Four of these carry the upper body of a wheeled lobby robot, 1,200 a year. Each stands between a 6 mm steel base plate and a 4 mm steel deck whose underside is 138 mm above the plate's top. Both plates have a 10.2 mm hole on the part's axis, and can be reached from their outer sides. A 3 mm plastic cover also has to rest on the part, with its underside 131 mm above the base plate. It slides in sideways through a slot 16.6 mm wide, and must carry none of the body's load. A blow of 250 N high on the body puts up to 760 N of push or pull on one part, and 63 N sideways at the deck.

Two heights have to come from one piece: 138 mm for the deck and 131 mm for the cover. I take aluminium hexagon bar, 22 mm across flats, and turn only its ends, so the drawn flats stay and a spanner can hold it. The hexagon stops at 131 mm and forms the cover's shoulder. Above it a 16 mm neck passes through the cover's slot with 0.3 mm on each side and carries the deck, so the cover is never clamped. A spigot at each end, 10 mm across and 3 long, centres the part in the plates' holes and stays below their outer faces. Both ends are tapped M6, 16 mm deep, for an M6 x 16 screw from outside. Each screw needs a thick washer, 17 mm across, 6.4 mm bore and 3 mm thick, under its head: a socket head is only 10 mm across, and would drop into the plate's 10.2 mm hole and clamp nothing. At 760 N the neck's end face sees about 7 MPa, and 63 N on 138 mm bends the foot with 8.7 N m, another 8 MPa, so aluminium is ample.

The model, in build123d:

```python
"""Deck pillar. Hexagon bar with a spigot for each plate. The deck bears on its neck, the cover on its shoulder."""

import math
from collections import namedtuple
from build123d import *

CHAMFER, LEAD_IN = 0.5, 0.3  # on shafts, in bores
PITCH = {3: 0.5, 4: 0.7, 5: 0.8, 6: 1, 8: 1.25}
COVER_WALL = 3
PLATE_Z = 70
PLATE_T = 6
FLOOR_Z = PLATE_Z + PLATE_T
PILLAR_FLATS = 22
PILLAR_NECK = 16
PILLAR_SPIGOT = (10, 3)
DECK_Z = 214
PLATEAU_Z = DECK_Z - 4  # room for the formed wall to run thick


def cos(a):
    return math.cos(math.radians(a))


def tan(a):
    return math.tan(math.radians(a))


UP = (0, 0, 1)
DOWN = (0, 0, -1)
Bore = namedtuple("Bore", "at along d depth tap tap_depth ream sink", defaults=(0, 0, 0, 0))


def tapped(points, along, m, depth):
    """A blind hole is drilled three pitches deeper than its thread."""
    return [Bore(tuple(p), tuple(along), round(m - PITCH[m], 2), depth + 3 * PITCH[m], m, depth) for p in points]


def drill(holes):
    """Cuts holes into the part being built."""
    tools = []
    for h in holes:
        r, wide, cone = h.d / 2, (h.tap or h.ream or h.d) / 2, h.d / 2 / tan(59)
        step = -h.tap_depth if h.tap else 1 - h.depth if h.ream else -h.depth
        mouth = [(h.sink / 2 + 1, 1), (wide, wide - h.sink / 2)] if h.sink else [(wide, 0.2)]
        outline = [(0, mouth[0][1]), *mouth, (wide, step), *([(r, step), (r, -h.depth)] if wide > r else []), (0, -h.depth - cone)]
        tools.append(Plane(h.at, z_dir=-Vector(h.along)) * Solid.revolve(Face(Wire.make_polygon([(x, 0, z) for x, z in outline])), 360, Axis.Z))
    add(tools, mode=Mode.SUBTRACT)


def stepped(z, steps, edge=CHAMFER):
    """The outline (r, z) of a turned piece from (diameter, length) steps, its outer corners chamfered."""
    points, grooves = [], [k for k in range(1, len(steps) - 1) if steps[k][0] < min(steps[k - 1][0], steps[k + 1][0])]
    for k, (d, length) in enumerate(steps):
        before, after = (d if i in grooves else steps[i][0] if 0 <= i < len(steps) else 0 for i in (k - 1, k + 1))
        c0, c1 = (min(edge, (d - other) / 4, length / 3) if d - other > 1 else 0 for other in (before, after))
        points += [(d / 2 - c0, z), (d / 2, z + c0)] if c0 else [(d / 2, z)]
        z += length
        points += [(d / 2, z - c1), (d / 2 - c1, z)] if c1 else [(d / 2, z)]
    return points


def half_section(outline, bore=0):
    """The face that is revolved to a turned piece; a bore has a lead-in at each end."""
    z0, z1, r, c = outline[0][1], outline[-1][1], bore / 2, LEAD_IN
    with BuildSketch(Plane.XZ) as section:
        Polygon(*outline, *([(r + c, z1), (r, z1 - c), (r, z0 + c), (r + c, z0)] if bore else [(0, z1), (0, z0)]), align=None)
    return section.sketch


PILLAR_L, PILLAR_SHOULDER = DECK_Z - FLOOR_Z, PLATEAU_Z - COVER_WALL - FLOOR_Z
PILLAR = stepped(-PILLAR_SPIGOT[1], [PILLAR_SPIGOT, (PILLAR_FLATS / cos(30), PILLAR_SHOULDER), (PILLAR_NECK, PILLAR_L - PILLAR_SHOULDER), PILLAR_SPIGOT], 0.3)
PILLAR_HOLES = tapped([(0, 0, PILLAR[0][1])], UP, 6, 16) + tapped([(0, 0, PILLAR[-1][1])], DOWN, 6, 16)

with BuildPart() as pillar:
    revolve(half_section(PILLAR), Axis.Z)
    with BuildSketch():
        RegularPolygon(PILLAR_FLATS / 2, 6, major_radius=False)
    extrude(amount=2 * PILLAR_L, both=True, mode=Mode.INTERSECT)
    drill(PILLAR_HOLES)

result = pillar.part
```
